Please design the body of a ten-port gas valve, 1,500 a year. Zero is its mounting face, and forward is toward the hand knob.

- Ports: 1/16 inch tube, 10-32 nuts, 40 degree ferrules, 0.40 mm passages, all at +6.35 and 36 degrees apart. Helium at 27.6 bar, 225 °C.
- Rotor: a sealing cone, 7 mm across at the ports, half angle 10 degrees, wider forward. Its head, 7.3 mm, ends at +14.35.
- Behind: a driver 13.95 mm across turns at -7.2 to +2.8. Its 3.175 mm pin lies at -3.8 with the tip at 9.3 mm radius. The body must stop it after 36 degrees, against 172 N, and keep the driver from falling out.
- Mounting: a flange with a 19.05 mm recess, 7.8 deep, and M2.5 threads on a 26.6 mm circle.
- Knob: an M15 × 1 nose, 6.5 long, with a shoulder that seats at +19.7.

Sample gas and heat call for stainless, here 316, turned from both sides and ported on an indexing fixture.

Ten threads round one rim set the diameter. At 31.75 mm, threads 6.6 deep leave 1.1 mm between neighbours; at 28 mm they would meet. Each port then narrows to a 1.65 mm tube pilot, so the 0.40 mm passage is only about 1.7 mm long and can be drilled. The seat is ground and lapped.

Two 2.7 mm screw holes pass between the ports with 0.35 mm to the threads. That wall holds no gas, but a 3.4 mm hole for M3 would break through.

A skirt, 19.0 mm outside and 7.5 long, centres the body in the flange and guides the driver in its 14 mm bore. A closed slot 3.5 mm wide in the skirt takes the pin. Its ends are the stops and its sides keep the driver in. Being soft, those ends will bed in slightly under the pin.

CAD program (CadQuery, mm):

```python
"""Valve body."""

import math
import cadquery as cq

M2_5_CLEAR = 2.7
NO10, NO10_DRILL = 4.826, 4.1  # 10-32 UNF
EDGE = 0.3  # lead-in and broken edge
VALVE_D = 31.75
VALVE_SCREW_R = 13.3
RECESS_D = 19.05
BODY_L, VALVE_BOSS_D, VALVE_BOSS_L = 12.7, 19.05, 7
MARKS, MARK_PITCH, MARK_R, MARK_DEPTH = 3, 1, 0.5, 0.2
PORTS, PORT_Z, PORT_MOUTH = 10, BODY_L / 2, 5.1
STROKE = 360 / PORTS
PORT_THREAD, PORT_DRILLED, SEAT_END, PORT_DEPTH, FERRULE_ANGLE = 6.6, 7.8, 8.9, 10.7, 40
PORT_PILOT, PASSAGE = 1.65, 0.4  # the pilot takes tube up to 0.05 oversize
SKIRT_D, SKIRT_BORE, SKIRT_L = RECESS_D - 0.05, 14, 7.5
CUTOUT_W, CUTOUT_REACH, CUTOUT_ROUND = 3.5, 4.5, 1.5  # closed slot in the skirt, whose ends are the stops
CONE_D, CONE_ANGLE, CONE_Z, VALVE_BORE = 7, 10, 3.5, 8.1
KNOB_THREAD = 15
KNOB_RELIEF_D = 15.2
KNOB_RELIEF = 2
KNOB_ROOM = 7.5
STOP_PIN_D = 3.175
STOP_PIN_Z = -3.8


def tan(degrees):
    return math.tan(math.radians(degrees))


def cone(offset):
    """Diameter of the sealing cone, so far ahead of the port plane."""
    return CONE_D + 2 * offset * tan(CONE_ANGLE)


CONE_END = PORT_Z + (VALVE_BORE - CONE_D) / 2 / tan(CONE_ANGLE)
BOSS_TOP = BODY_L + VALVE_BOSS_L
SEAT_D = PORT_PILOT + 2 * (SEAT_END - PORT_DRILLED) * tan(FERRULE_ANGLE / 2)
VALVE_SCREWS = [(0, VALVE_SCREW_R), (0, -VALVE_SCREW_R)]
VALVE_BODY = (
    [(SKIRT_D, -SKIRT_L, EDGE), (SKIRT_D, 0), (VALVE_D, 0, 0.2), (VALVE_D, BODY_L, EDGE), (VALVE_BOSS_D, BODY_L), (VALVE_BOSS_D, BOSS_TOP, EDGE)],
    [(SKIRT_BORE, -SKIRT_L, EDGE), (SKIRT_BORE, CONE_Z), (cone(CONE_Z - PORT_Z), CONE_Z),
     (VALVE_BORE, CONE_END), (VALVE_BORE, BOSS_TOP - KNOB_ROOM, EDGE), (KNOB_RELIEF_D, BOSS_TOP - KNOB_ROOM),
     (KNOB_RELIEF_D, BOSS_TOP - KNOB_ROOM + KNOB_RELIEF), (KNOB_THREAD, BOSS_TOP - KNOB_ROOM + KNOB_RELIEF), (KNOB_THREAD, BOSS_TOP, 0.1)])


def chamfered(outside, inside):
    """Both contours as (radius, z), with their chamfers cut."""
    loop = [*outside, *inside[::-1]]
    spots = [cq.Vector(corner[0] / 2, corner[1]) for corner in loop]
    cut = []
    for k, (corner, spot) in enumerate(zip(loop, spots)):
        beside = (spots[k - 1], spots[(k + 1) % len(loop)])
        ends = [spot + (other - spot).normalized() * corner[2] for other in beside] if len(corner) > 2 else [spot]
        cut.extend((end.x, end.y) for end in ends)
    return cut


passage_end = (VALVE_D - CONE_D) / 2 + 0.5
steps = [(PORT_MOUTH, 0), (NO10, (PORT_MOUTH - NO10) / 2), (NO10, PORT_THREAD), (NO10_DRILL, PORT_THREAD), (NO10_DRILL, PORT_DRILLED), (SEAT_D, PORT_DRILLED),
         (PORT_PILOT, SEAT_END), (PORT_PILOT, PORT_DEPTH), (PASSAGE, PORT_DEPTH), (PASSAGE, passage_end), (0, passage_end), (0, 0)]
port = (
    cq.Workplane("XZ", origin=(0, 0, PORT_Z))
    .polyline([(VALVE_D / 2 - depth, d / 2) for d, depth in steps])
    .close()
    .revolve(360, (0, 0, 0), (1, 0, 0))
)

body = cq.Workplane("XZ").polyline(chamfered(*VALVE_BODY)).close().revolve(360, (0, 0, 0), (0, 1, 0))
for k in range(MARKS):
    mark = (
        cq.Workplane("XZ")
        .moveTo(VALVE_D / 2 - MARK_DEPTH + MARK_R, MARK_PITCH * (k + 1))
        .circle(MARK_R)
        .revolve(360, (0, 0, 0), (0, 1, 0))
    )
    body = body.cut(mark)
for k in range(PORTS):
    body = body.cut(port.rotate((0, 0, 0), (0, 0, 1), k * 360 / PORTS))
body = body.cut(cq.Workplane("XY").pushPoints(VALVE_SCREWS).circle(M2_5_CLEAR / 2).extrude(BODY_L))
# The cutout's ends are the stops: each lies along the stop pin at its end of the stroke.
for side in (-1, 1):
    cutout = (
        cq.Workplane("YZ")
        .center(side * (STOP_PIN_D / 2 - CUTOUT_REACH) / 2, STOP_PIN_Z)
        .rect(STOP_PIN_D / 2 + CUTOUT_REACH, CUTOUT_W)
        .extrude(SKIRT_D)
        .edges("|X")
        .fillet(CUTOUT_ROUND)
    )
    body = body.cut(cutout.rotate((0, 0, 0), (0, 0, 1), 180 + side * STROKE / 2))

result = body
```
